A vacuum pump in a transport case stands on a low welded frame. This part is the frame's short rail, one at each end, 240 a year.
- The frame is 608 x 828 outside. The rail meets a long rail at each corner, and the long rails take the same section.
- Legs under the corners bring the rail's underside to 80 mm above the floor.
- The case is 580 x 800, but its steel corners stick out to 597 x 817. It must drop in from above and not walk off as the pump shakes.
- It rests on rubber feet of 24 mm diameter. One stands at the middle of each short rail, its centre 35 mm in from the frame's outer face.
- Case and pump weigh about 70 kg. On an uneven floor the two short rails may carry it all.

The rail needs a ledge for the foot and a lip to keep the case in place, and an equal angle is both. The foot reaches 35 + 12 = 47 mm in from the outside, so a 45 mm leg is too narrow and I take 50 x 50 x 3. The upright legs of the two short rails stand 822 mm apart inside, which leaves 2.5 mm at each end of the case's corners.

If two rails carry everything, each has 350 N at mid-span: 350 x 608 / 4 = 53 N m, over a section modulus of about 1,960 mm3, is 27 N/mm2. The ledge itself works harder, because the foot's centre is 32 mm in from the lip: 350 x 32 = 11,200 N mm, spread over about 24 + 2 x 32 = 88 mm of the rail's length, has a section modulus of 88 x 3 x 3 / 6 = 132 mm3 and gives about 85 N/mm2. Plain S235, which yields at 235, is enough for both.

The rail is sawn to 608 mm along its outer edge and mitred at 45 degrees at both ends. The ledges then meet flat in the corner, and the lips close it. There are no holes, because the case only rests on the frame.

The part in build123d (millimetres):

```python
"""Stand end. The rail lies along z about its middle; x runs in from the frame's outer face, along the ledge, and y up from the underside, along the lip."""

from build123d import *

SIDES = (-1, 1)
STAND_W = 608
STAND_ANGLE = 50
STAND_T = 3


def angle_section(leg, wall, plane=Plane.XY):
    with BuildSketch(plane) as section:
        Polygon((0, 0), (leg, 0), (leg, wall), (wall, wall), (wall, leg), (0, leg), align=None)
    return section.sketch


def mitre(length):
    """Cuts both ends of a section that lies along z at 45 degrees, longest at x = 0."""
    for s in SIDES:
        split(bisect_by=Plane((0, 0, s * length / 2), z_dir=(1, 0, s)), keep=Keep.BOTTOM)


length = STAND_W

with BuildPart() as piece:
    extrude(angle_section(STAND_ANGLE, STAND_T), length / 2, both=True)
    mitre(length)

result = piece.part
```
